At the tip of each drone arm a round pod carries one motor above and one below. Design the half whose lamp opening is on the +y side. Datum: rotor axis at the joint plane between the halves, x away from the drone, z toward the motor.

- Motor seat: a cup 51.94 mm across, resting at z = 16, with a rim 55.6 across from z = 24.5 up. It has three M3 threads on a 43.6 mm circle at 60°, 180° and 300°, reached from inside. Between them three arc-shaped air ducts run up through it, from radius 17 to 24, centred on 0°, 120° and 240°.
- Under it hangs a speed controller, 28 x 13, down to z = 3. It needs cooling air, which the motor draws toward +z. The pod's wires come through the arm tube, and three phase leads, 2.7 mm thick, rise to the motor at x = 21.5.
- Arm tube: 30 mm outside, ends at x = -30.5. A crossing pin at x = -37 ends at z = 14.7, tapped M2.5. An M3 bolt crosses along y at x = -45; its head and nut rest on the tube.
- Lens: at most 39.6 x 22.6 in the opening, corner radius 8, centred on the joint. Its lip, 42 x 24.6, lies behind the wall.
- Other half: an M2.5 screw at x = 33 comes from its side.
- Thrust 21 N, torque 0.6 N m. 800 a year.

Seat, tube and lens all meet in this shell, so it is milled from 6061, with the bores cut from both ends. The barrel is 56 mm outside and 52 inside. Between the two bores stands a 3 mm ledge: the seat rests on it, and countersunk screws come up through it from below.

Air enters by three slots, 6 mm wide, opposite the lamp. It passes the controller and rises through three arc-shaped ducts in the ledge, placed between the screws.

The tube socket is 24 mm deep with a 1.5 mm wall. On the tube's side of the rotor axis the joint face is cut back 0.15 mm, so that the pin's screw pulls the shell onto the tube. Scallops at x = -45 let the bolt's head and nut sit on the tube itself; they catch the pod if the clamp works loose.

A tab, 10 wide and 6 thick, reaches x = 37 and holds the M2.5 thread.

The part in build123d (millimetres):

```python
"""Pod half B."""

import math
from functools import cache
from build123d import *

CLEAR = {1.6: 1.8, 2: 2.2, 2.5: 2.7, 3: 3.2}
SINK_D = 6.8  # countersink for ISO 10642 M3
LEAD_IN = 0.3
SLEEVE_D = 33
BLEND = 3
TUBE_D = 30
PINCH = 0.15  # off each half's seam beside the tube, so that the screws squeeze the tube
WAY_D = TUBE_D - 2 * BLEND
CROSS_SEAT = 16.2
SEAT_D = 6
POD_CROSS = -37
SAFETY_X = -45
POD_D, POD_BORE, POD_H = 56, 52, 24.5
LEDGE_D, LEDGE_Z, LEDGE_TOP = 36, 13, 16
SOCKET_END, SOCKET_FLOOR = -54, -30  # a wall of 1 mm stands between the cove at the socket's floor and the pod's bore
SCALLOP_D, SCALLOP_DEPTH = 12, 2.5
TAB_END, TAB_W, TAB_H, TAB_SCREW, TAB_CORNER, TAB_BLEND = 37, 10, 6, 33, 1.5, 3.2
TAB_SEAT, TAB_SINK = 5, 1.5
WINDOW_W, WINDOW_H, WINDOW_R = 40, 23, 8
SEAT_PCD = 43.6
VENT_XS, VENT_W, VENT_H = (-9, 0, 9), 6, 20
DUCT_R = 24
DUCT_SWEEP = 56
DUCT_ANGLES = (0, 120, 240)
LEDGE_DUCT_W = 11
UP, DOWN = (Align.CENTER, Align.CENTER, Align.MIN), (Align.CENTER, Align.CENTER, Align.MAX)
FLIP = Rot(180, 0, 0)


def polar(r, angle, centre=(0, 0)):
    return centre[0] + r * math.cos(math.radians(angle)), centre[1] + r * math.sin(math.radians(angle))


def outline(corners, plane=Plane.XY):
    """A face through corners (u, v), or (u, v, radius) where a corner is rounded."""
    with BuildSketch() as sketch:
        with BuildLine():
            Polyline([c[:2] for c in corners], close=True)
        make_face()
        for c in corners:
            if len(c) > 2 and c[2]:
                fillet(sketch.vertices().sort_by_distance((*c[:2], 0))[0], c[2])
    return plane * sketch.sketch.face()


def bore(d, depth):
    """A blind hole down from the current locations."""
    Cylinder(d / 2, depth, align=DOWN, mode=Mode.SUBTRACT)


def lead_in(d):
    """A chamfer on the mouth of a bore, down from the current locations."""
    Cone(d / 2, d / 2 + LEAD_IN, LEAD_IN, align=DOWN, mode=Mode.SUBTRACT)


def countersunk(depth):
    """A clearance hole for an M3 countersunk screw, down from the current locations."""
    bore(CLEAR[3], depth)
    Cone(CLEAR[3] / 2, SINK_D / 2, (SINK_D - CLEAR[3]) / 2, align=DOWN, mode=Mode.SUBTRACT)


SEAT_SCREWS = [polar(SEAT_PCD / 2, a + 60) for a in DUCT_ANGLES]
SCALLOP_Y = SLEEVE_D / 2 - SCALLOP_DEPTH + SCALLOP_D / 2


def pod_outline():
    """The barrel with its tab."""
    with BuildSketch() as sketch:
        Circle(POD_D / 2)
        Rectangle(TAB_END, TAB_W, align=(Align.MIN, Align.CENTER))
        corners = sketch.vertices().group_by(Axis.X)
        fillet(corners[-1], TAB_CORNER)
        fillet([v for v in sketch.vertices() if abs(abs(v.Y) - TAB_W / 2) < 0.01 and v.X < POD_D / 2], TAB_BLEND)
    return sketch.sketch.face()


def ducts(width):
    """Three arcs between the seat's screws."""
    with BuildSketch() as sketch:
        for angle in DUCT_ANGLES:
            with BuildLine(mode=Mode.PRIVATE) as arc:
                CenterArc((0, 0), DUCT_R - width / 2, angle - DUCT_SWEEP / 2, DUCT_SWEEP)
            SlotArc(arc.edge(), width)
    return sketch.sketch


@cache
def pod_shell():
    with BuildPart() as pod:
        Cylinder(POD_D / 2, 2 * POD_H)
        with BuildSketch(Plane.YZ.offset(SOCKET_END)):
            Circle(SLEEVE_D / 2)
        extrude(amount=-SOCKET_END)
        fillet([e for e in pod.edges() if e.geom_type not in (GeomType.CIRCLE, GeomType.LINE)], BLEND)
        split(bisect_by=Plane.XY)
        extrude(pod_outline(), TAB_H, dir=(0, 0, 1))
        with Locations((0, 0, POD_H)):
            bore(POD_BORE, POD_H - LEDGE_TOP)
            bore(LEDGE_D, POD_H)
            lead_in(POD_BORE)
        Cylinder(POD_BORE / 2, LEDGE_Z, align=UP, mode=Mode.SUBTRACT)
        extrude(ducts(LEDGE_DUCT_W), POD_H, dir=(0, 0, 1), mode=Mode.SUBTRACT)
        revolve(outline([(SOCKET_END, 0), (-LEDGE_D / 2, 0), (-LEDGE_D / 2, WAY_D / 2), (SOCKET_FLOOR + BLEND, WAY_D / 2), (SOCKET_FLOOR + BLEND, TUBE_D / 2, BLEND - 0.01), (SOCKET_END, TUBE_D / 2)]), Axis.X, mode=Mode.SUBTRACT)
        with Locations((SAFETY_X, SCALLOP_Y, POD_H), (SAFETY_X, -SCALLOP_Y, POD_H)):
            bore(SCALLOP_D, POD_H)
        with Locations((POD_CROSS, 0, POD_H)):
            bore(CLEAR[2.5], POD_H)
            bore(SEAT_D, POD_H - CROSS_SEAT)
        with Locations(*[Pos(*p, LEDGE_Z) * FLIP for p in SEAT_SCREWS]):
            countersunk(LEDGE_TOP - LEDGE_Z)
        with Locations((0, 0, PINCH)):
            Box(2 * POD_D, 2 * POD_D, POD_H, align=(Align.MAX, Align.CENTER, Align.MAX), mode=Mode.SUBTRACT)
    return pod.part


hand = -1
tab_tapped = True

with BuildPart() as half:
    add(pod_shell())
    with BuildSketch(Plane.XZ):
        RectangleRounded(WINDOW_W, WINDOW_H, WINDOW_R)
    extrude(amount=hand * POD_D, mode=Mode.SUBTRACT)
    with BuildSketch(Plane.XZ):
        with Locations(*[(x, 0) for x in VENT_XS]):
            SlotOverall(VENT_H, VENT_W, rotation=90)
    extrude(amount=-hand * POD_D, mode=Mode.SUBTRACT)
    with Locations((TAB_SCREW, 0, TAB_H)):
        bore(2.5 if tab_tapped else CLEAR[2.5], TAB_H)
        if not tab_tapped:
            bore(TAB_SEAT, TAB_SINK)

result = half.part
```
